Each end of a module's steel sealing strip, 31 mm wide and 0.1 mm thick, must be held flat on the top of an aluminium block, and two of these parts do it, so 2,000 a year. Taking the base's end as zero, the block's top runs 12 mm inward and has two M2.5 threads at 5.8 mm, 9.5 mm either side of the centreline; the strip has 3 mm holes there. Walls stand 17.1 mm either side of the centreline, and another stands at zero. The carriage's cover sweeps over 2.4 mm above the strip, and a rib under it, hanging to 0.4 mm above the strip, comes as near as 11.7 mm in an overrun. The only load is the strip's pull as the carriage passes.

Height decides this part. With 2.4 mm under the moving cover, the plate is 1.9 mm thick and the screw heads are sunk flush, which leaves 0.5 mm. The M2.5 countersink takes 1.3 mm of that thickness and leaves 0.6 mm of straight hole under it.

The outline is 33 x 11.4 mm. It covers the strip's full width with 1 mm over at each side, so the edges can't curl up. It stays 0.6 mm off the side walls and 0.1 mm off the end wall, and its inner edge at 11.5 mm keeps clear of the rib. Corners are rounded to 1.5 mm.

A flat plate with so little load needs no more than S235. It is laser-cut, then drilled and countersunk in a jig, tumbled and blackened.

CAD program (build123d, mm):

```python
"""Strip clamp. The origin is the middle of its underside, which lies on the strip 5.8 mm inward of the base's end."""

from build123d import *

SINK = 2.24  # ISO 10642 head, in diameters
CLAMP_L, CLAMP_W, CLAMP_T, CLAMP_R, CLAMP_SCREW_Y, CLAMP_HOLE = 11.4, 33, 1.9, 1.5, 9.5, 3


def symmetric(half):
    """Corners (u, v, radius) of a whole outline, from those of its right half, listed from the bottom up."""
    return [*half, *[(-u, *rest) for u, *rest in reversed(half)]]


def outline(corners):
    with BuildSketch() as sketch:
        Polygon(*[c[:2] for c in corners], align=None)
        for u, v, radius in (c for c in corners if len(c) == 3):
            fillet(sketch.vertices().sort_by_distance((u, v, 0))[0], radius)
    return sketch.sketch


def turned(*points):
    """A solid about Z from (radius, z) points."""
    with BuildPart() as part:
        with BuildSketch(Plane.XZ):
            with BuildLine():
                Polyline(*points, close=True)
            make_face()
        revolve(axis=Axis.Z)
    return part.part


def countersunk(m, hole, depth, sunk):
    rim = SINK * m / 2 + sunk
    return turned((0, 0), (rim, 0), (hole / 2, hole / 2 - rim), (hole / 2, -depth), (0, -depth))


CLAMP_OUTLINE = symmetric([(CLAMP_L / 2, -CLAMP_W / 2, CLAMP_R), (CLAMP_L / 2, CLAMP_W / 2, CLAMP_R)])

with BuildPart() as plate:
    extrude(outline(CLAMP_OUTLINE), CLAMP_T)
    with Locations(*[(0, s * CLAMP_SCREW_Y, CLAMP_T) for s in (-1, 1)]):
        add(countersunk(2.5, CLAMP_HOLE, CLAMP_T, 0), mode=Mode.SUBTRACT)

result = plate.part
```
